The hollow rotor of a servo motor turns a screw through a hub at its rear, while a nut housing travels inside it. Datum: the rotor's front end. 600 a year.

- Front bearing: 60 mm bore, 10 mm wide, at the datum, sealed.
- Rear hub: flange face at z = 252.5, pilot 54.96 mm × 3 mm, six M4 screws on a 62 mm circle.
- Nut housing: 52 mm diameter, doesn't turn, must not touch.
- 24 magnets in eight rows, from z = 124.5 to 200.7. Each is 20 mm wide and 3.5 mm high, flat underneath, with its outer face on a 71 mm circle. Their flux returns through this part.
- Stator bore: 72.6 mm.
- Torque 25 N·m, 3,500 rpm, balance grade G2.5.
- Each stroke moves 0.19 litre of air, which must get from the inside to the outside behind the front bearing.

Magnetic flux has to pass, so the tube is plain carbon steel, C45. It is turned and bored all over from heavy tube, because an uneven wall would throw it out of balance.

A 54 mm bore leaves 1 mm round the nut housing. Eight flats are milled 32 mm from the axis for the magnets, with 5 mm of wall beneath. The ribs left between them stand about 1 mm up beside each magnet and take the torque sideways, so the bond isn't alone.

The front journal is ground to 60.015 mm for a press fit, with a 63 mm shoulder behind it. The rear flange is 69 mm across and 15 mm long, deep enough for the blind M4 threads, which keep 1.5 mm of wall on either side.

A second 69 mm land stands at z = 16 to 28. Land and flange are the two planes that are drilled for balance. Four 6 mm holes at z = 36 let the air out.

The part in OpenSCAD (millimetres):

```openscad
// Rotor tube. Bored and turned all over, so that its wall is even.

$fn = 192;
eps = 0.01;

LEAD_IN = 0.5;
PRESS = 0.015;  // on the diameter of the ground bearing journals, m5; each ring also stands against a shoulder
PITCH = [[3, 0.5], [4, 0.7], [6, 1], [8, 1.25]];
HEAD_L = 38;
HOUSING_L = 259;
HOUSING_Y = HEAD_L;
CARTRIDGE_SEAT = 29;
HEAD_WEB = 15;
STATOR_SEAT_L = 126;
STATOR_Y = HOUSING_Y + HOUSING_L - STATOR_SEAT_L;
STACKS = 3;
STACK_L = 25.4;
STATOR_L = STACKS * STACK_L;
POLES = 8;
MAGNET_W = 20;
MAGNET_D = 71;
MAGNET_SEAT = 32;
MAGNET_PLAY = 0.1;
FRONT_BEARING_BORE = 60;
FRONT_BEARING_W = 10;
WAVE_HIGH = 2.5;
WAVE_Y = CARTRIDGE_SEAT + HEAD_WEB;
M4_TAP = 10;
ROTOR_Y = WAVE_Y + WAVE_HIGH;
ROTOR_BORE = 54;
ROTOR_D = 63;
ROTOR_RIB_D = 69;
ROTOR_FLANGE_L = 15;
BALANCE_LAND_Z = 16;  // this land and the flange are the two planes in which the rotor is balanced
BALANCE_LAND_L = 12;
AIR_HOLES = 4;  // the air that the rod displaces goes round the sealed front bearing
AIR_HOLE_D = 6;
AIR_HOLE_Z = 36;
HUB_Y = 296;
HUB_PILOT_D = 55;
HUB_PILOT_L = 3;
HUB_SEAT_L = HUB_PILOT_L + 1;
HUB_PCD = 62;
HUB_SCREWS = 6;
ROTOR_L = HUB_Y + HUB_PILOT_L - ROTOR_Y;
MAGNET_Z = STATOR_Y - ROTOR_Y;

function toward(from, to, distance) = from + distance * (to - from) / norm(to - from);

// The sketch of a turned piece, from its corners: [diameter, z] or [diameter, z, chamfer].
module half_section(corners) {
    n = len(corners);
    p = [for (c = corners) [c[0] / 2, c[1]]];
    polygon([
        for (i = [0 : n - 1])
            each len(corners[i]) > 2
                ? [toward(p[i], p[(i + n - 1) % n], corners[i][2]),
                   toward(p[i], p[(i + 1) % n], corners[i][2])]
                : [p[i]]
    ]);
}

function drill_point(d) = d / 2 / tan(59);

// The full diameter of a tap drill goes two pitches past the thread.
function drilled_depth(d, thread) = thread + 2 * lookup(d, PITCH);

// A blind thread below z = 0, with the tap drill's hole under it.
module tapped_hole(d, thread) {
    core = d - lookup(d, PITCH);
    depth = drilled_depth(d, thread);
    rotate_extrude()
        half_section([[0, eps], [0, -depth - drill_point(core)], [core, -depth],
                      [core, -thread], [d, -thread], [d, eps]]);
}

JOURNAL_D = FRONT_BEARING_BORE + PRESS;
BALANCE_LAND_END = BALANCE_LAND_Z + BALANCE_LAND_L;

ribs_end = MAGNET_Z + STATOR_L;
flange = ROTOR_L - ROTOR_FLANGE_L;
seat = ROTOR_L - HUB_SEAT_L;

difference() {
    rotate_extrude()
        half_section([
            [ROTOR_BORE, 0, LEAD_IN], [JOURNAL_D, 0, LEAD_IN],
            [JOURNAL_D, FRONT_BEARING_W], [ROTOR_D, FRONT_BEARING_W],
            [ROTOR_D, BALANCE_LAND_Z], [ROTOR_RIB_D, BALANCE_LAND_Z, LEAD_IN],
            [ROTOR_RIB_D, BALANCE_LAND_END], [ROTOR_D, BALANCE_LAND_END],
            [ROTOR_D, MAGNET_Z], [ROTOR_RIB_D, MAGNET_Z],
            [ROTOR_RIB_D, ribs_end], [ROTOR_D, ribs_end],
            [ROTOR_D, flange], [ROTOR_RIB_D, flange],
            [ROTOR_RIB_D, ROTOR_L, LEAD_IN], [HUB_PILOT_D, ROTOR_L, 0.3],
            [HUB_PILOT_D, seat], [ROTOR_BORE, seat]
        ]);

    // the magnets' seats, with ribs between
    for (k = [0 : POLES - 1])
        rotate([0, 0, 360 * k / POLES])
            translate([MAGNET_SEAT, -(MAGNET_W + MAGNET_PLAY) / 2, MAGNET_Z - eps])
                cube([MAGNET_D / 2 - MAGNET_SEAT, MAGNET_W + MAGNET_PLAY, STATOR_L + 2 * eps]);

    for (k = [0 : HUB_SCREWS - 1])
        rotate([0, 0, 360 * k / HUB_SCREWS])
            translate([HUB_PCD / 2, 0, ROTOR_L])
                tapped_hole(4, M4_TAP);

    for (k = [0 : AIR_HOLES - 1])
        rotate([0, 0, 360 * k / AIR_HOLES])
            translate([ROTOR_D / 2, 0, AIR_HOLE_Z])
                rotate([0, 90, 0])
                    cylinder(d = AIR_HOLE_D, h = ROTOR_D / 2, center = true);
}
```
